A small walking toy has two brushed motors, and each drives its gear train through a pinion on the motor shaft.

Measured along the shaft from the motor's front face:
- The bearing boss, 4 mm across, ends at 0.6 mm. The shaft ends at 3.0 mm.
- The shaft is 1.0 mm in diameter, with a flat 0.35 mm from its centre from 0.7 mm to the end.
- The driven wheel lies from 0.8 to 2.3 mm. It is acetal: 36 teeth, module 0.4, 20°, profile shift -0.4, tip diameter 14.96 mm, root diameter 13.16 mm. Its axis is 8.8 mm from the shaft.

Duty: 16,000 rpm both ways, 0.22 mN m rated, 0.74 mN m at stall. Indoor use, in dry and damp air. The pinion must stay on without adhesive and run quietly. 400,000 a year.

The centre distance fixes the tooth count: 2 x 8.8 / 0.4 = 44, less 36, leaves 8 teeth. So few teeth would be cut thin at the root, so the profile is shifted by +0.4, which also matches the wheel's -0.4. The tip diameter is 4.16 mm and leaves 0.14 mm to the wheel's root.

I mould it in PA6, which runs quietly on acetal and stretches over the shaft without cracking. The bore is 0.95 mm, 0.05 under the shaft, because nylon grows in damp air and would lose a lighter grip. The bore repeats the shaft's flat, so torque does not rest on friction alone. The floors between the teeth are straight and come to 1.147 mm from the axis, so the hub wall is 1.147 - 0.475 = 0.67 mm. It is thinnest at the mouth of the lead-in, where the bore opens to 1.25 mm: 1.147 - 0.625 = 0.52 mm.

The pinion is 2.3 mm long, from 0.1 mm clear of the bearing boss to the shaft's end, and covers the wheel's full width. A lead-in on the motor side starts it straight on the shaft.

CAD program (CadQuery, mm):

```python
"""Motor pinion. Z runs along the shaft, away from the motor, whose front face is at Z = 6.4."""

import math
import cadquery as cq

PINION_GRIP = 0.05  # of the nylon pinion on the motor's shaft; its bore grows in damp air
LEAD, PIN_LEAD = 0.3, 0.15  # the bore's lead-in: its depth, and how far it widens all round
MODULE = 0.4
PINION_TOOTH = (0.4, 1.2, 1.1, 0.02)
MOTOR_TEETH = 8
MOTOR_PINION_X = (7.1, 9.4)
MOTOR_SHAFT_D = 1
MOTOR_SHAFT_FLAT = 0.35


def d_shape(plane, d, flat):
    """A round with one flat, which faces -X."""
    y = math.sqrt((d / 2) ** 2 - flat**2)
    return plane.moveTo(-flat, -y).threePointArc((d / 2, 0), (-flat, y)).close()


def teeth(count, tooth, z):
    """A 20 degree involute gear with a tooth on +X; below the base circle the flanks are radial."""
    shift, addendum, dedendum, backlash = tooth
    pitch, angle = MODULE * count / 2, math.radians(20)
    base, root, tip = pitch * math.cos(angle), pitch - MODULE * dedendum, pitch + MODULE * addendum
    involute = lambda a: math.tan(a) - a
    thick = MODULE * (math.pi / 2 + 2 * shift * math.tan(angle)) - backlash
    half = lambda r: thick / (2 * pitch) + involute(angle) - involute(math.acos(min(base / r, 1)))
    point = lambda r, a: (r * math.cos(a), r * math.sin(a))
    radii = (root, base, (base + tip) / 2, tip)
    step = 2 * math.pi / count
    outline = cq.Workplane("XY", origin=(0, 0, z)).moveTo(*point(root, -half(root)))
    for k in range(count):
        middle = k * step
        rising, falling = ([point(r, middle + way * half(r)) for r in radii] for way in (-1, 1))
        outline = (
            outline.lineTo(*rising[1])
            .threePointArc(rising[2], rising[3])
            .lineTo(*falling[3])
            .threePointArc(falling[2], falling[1])
            .lineTo(*falling[0])
        )
        if k < count - 1:
            following = point(root, middle + step - half(root))
            outline = outline.lineTo(*following)
    return outline.close()


def make_motor_pinion():
    start, end = MOTOR_PINION_X
    hole = lambda grow, plane: d_shape(plane, MOTOR_SHAFT_D - PINION_GRIP + 2 * grow, MOTOR_SHAFT_FLAT + grow)
    front = cq.Workplane("XY", origin=(0, 0, start))
    bore = hole(0, front).extrude(end - start)
    wide = hole(PIN_LEAD, cq.Workplane("XY", origin=(0, 0, start)))
    lead_in = hole(0, wide.workplane(offset=LEAD)).loft(ruled=True)
    return teeth(MOTOR_TEETH, PINION_TOOTH, start).extrude(end - start).cut(bore).cut(lead_in)


result = make_motor_pinion()
```
